- Side of a controller hood. It carries the roof, two end panels, a 0.9 kg power supply and the mains inlet.
- Datum: front lower corner of the hood, 420 mm long; y back, z up.
- Plate below: M4 screws from underneath at y = 190, 265, 400; 4 mm dowel at 26.
- End panels, 1.5 mm sheet, rise to about 95 mm and then lean inward at 45°; M3 screws at z = 13 and 82. The lid's underside is at 123 mm, with M3 screws at y = 60, 210, 360.
- Supply inside: M4 threads on 151 x 57 mm, centred at (300, 57.5). Screws may enter at most 5 mm.
- Inlet: opening 27.5 wide x 47.5 high at (160, 40), M3 screws 20 mm each side.
- Three drives inside, y = 48 to 134, need cooling air.
- Earth terminal, M4, inside at (192, 30). The wall is anodised, which insulates, so the face under the terminal is masked bare.
- Indoors; 120 a year.

The plate below, both panels and the lid screw into this wall's edges, so it is a 10 mm plate of 6061 rather than folded sheet. An M4 thread in the edge keeps 3 mm of metal on each side.

The outline follows the panels: 417 mm long, 123 mm high, with 45° shoulders. It stays 0.5 mm below the panels' inner slope, so a bend that is slightly off still closes.

The supply's screws come from outside, with heads sunk 4.5 mm. A screw 10 mm long then enters the supply by 10 - 5.5 = 4.5 mm, short of its limit.

The inlet's opening is milled with 2.1 mm corners for a 4 mm cutter. Six slots of 6 x 70 mm stand beside the drives. The dowel hole is 0.02 mm over size and slips onto its pin. The earth screw gets its own thread through the plate.

The part in CadQuery (millimetres):

```python
"""Left wall. y and z run from the brief's datum; x = 0 is the middle of the thickness, and +x points into the hood."""

import math
import cadquery as cq

PITCH = {3: 0.5, 4: 0.7}  # ISO metric coarse
CLEAR = {4: 4.5}  # clearance holes
SINK = {4: 8}  # counterbores for ISO 4762 heads
EASY = 0.02
INSIDE_R = 2.1  # inside corners take a 4 mm cutter
SLOT_W = 6
TOP_L = 420
HOOD_T = 1.5
HOOD_R = 2
HOOD_H = 125
HOOD_SLOPE = 30
WALL_T = 10  # side walls of the hood
HOOD_SCREW_Z = (13, 82)  # above the plate that the wall stands on
HOOD_PLAY = 0.5
LID_H = HOOD_H - HOOD_T - HOOD_PLAY
LID_SCREW_Y = (60, 210, 360)
WALL_SCREWS, WALL_DOWEL = (190, 265, 400), 26
WALL_VENTS = [(55 + 12 * k, 62) for k in range(6)]
WALL_VENT_L = 70
INLET, INLET_CUT, INLET_SCREWS = (160, 40), (27.5, 47.5), 20  # IEC 60320 C14
WALL_EARTH = (192, 30)
SUPPLY_48_AT = (300, 57.5)
SUPPLY_48_HOLES = (151, 57)
SUPPLY_SINK = 4.5


def grid(wide, high):
    return [(x * wide / 2, y * high / 2) for x in (-1, 1) for y in (-1, 1)]


def tap(places, d, deep):
    """A blind thread, drilled three pitches deeper."""
    return places.cboreHole(d - PITCH[d], d, deep, deep + 3 * PITCH[d])


INLET_BOLTS = [(INLET[0] + s * INLET_SCREWS, INLET[1]) for s in (-1, 1)]
SUPPLY_SCREWS = [(SUPPLY_48_AT[0] + y, SUPPLY_48_AT[1] + z) for y, z in grid(*SUPPLY_48_HOLES)]

outside = cq.Workplane(cq.Plane(origin=(-WALL_T / 2, 0, 0), xDir=(0, -1, 0), normal=(-1, 0, 0)))
inside = cq.Workplane("YZ", origin=(WALL_T / 2, 0, 0))
bottom = cq.Workplane(cq.Plane(origin=(0, 0, 0), xDir=(0, 1, 0), normal=(0, 0, -1)))
near = cq.Workplane("XZ", origin=(0, HOOD_T, 0))
far = cq.Workplane("ZX", origin=(0, TOP_L - HOOD_T, 0))
top = cq.Workplane("XY", origin=(0, 0, LID_H))

eave = HOOD_H - HOOD_SLOPE - HOOD_T * math.tan(math.pi / 8) - HOOD_PLAY
half = [(HOOD_T, 0), (HOOD_T, eave), (HOOD_T + LID_H - eave, LID_H)]
wall = (
    cq.Workplane("YZ")
    .polyline([(TOP_L - y, z) for y, z in half] + half[::-1])
    .close()
    .extrude(WALL_T / 2, both=True)
    .edges("|X")
    .edges("not <Z")
    .fillet(HOOD_R)
)

vents = (
    cq.Workplane("YZ")
    .pushPoints(WALL_VENTS)
    .slot2D(WALL_VENT_L, SLOT_W, 90)
    .extrude(WALL_T, both=True)
)
wall = wall.cut(vents)

wall = (
    wall.copyWorkplane(outside)
    .pushPoints([(-y, z) for y, z in SUPPLY_SCREWS])
    .cboreHole(CLEAR[4], SINK[4], SUPPLY_SINK)
)
wall = wall.copyWorkplane(inside).pushPoints([WALL_EARTH]).hole(4)

wall = tap(wall.copyWorkplane(bottom).pushPoints([(y, 0) for y in WALL_SCREWS]), 4, 12)
wall = wall.copyWorkplane(bottom).pushPoints([(WALL_DOWEL, 0)]).hole(4 + EASY, 10)
wall = tap(wall.copyWorkplane(near).pushPoints([(0, z) for z in HOOD_SCREW_Z]), 3, 8)
wall = tap(wall.copyWorkplane(far).pushPoints([(z, 0) for z in HOOD_SCREW_Z]), 3, 8)
wall = tap(wall.copyWorkplane(top).pushPoints([(0, y) for y in LID_SCREW_Y]), 3, 8)

wall = wall.copyWorkplane(inside).pushPoints(INLET_BOLTS).hole(3)
inlet = (
    cq.Workplane("XY")
    .box(2 * WALL_T, *INLET_CUT)
    .edges("|X")
    .fillet(INSIDE_R)
    .translate((0, *INLET))
)
result = wall.cut(inlet)
```
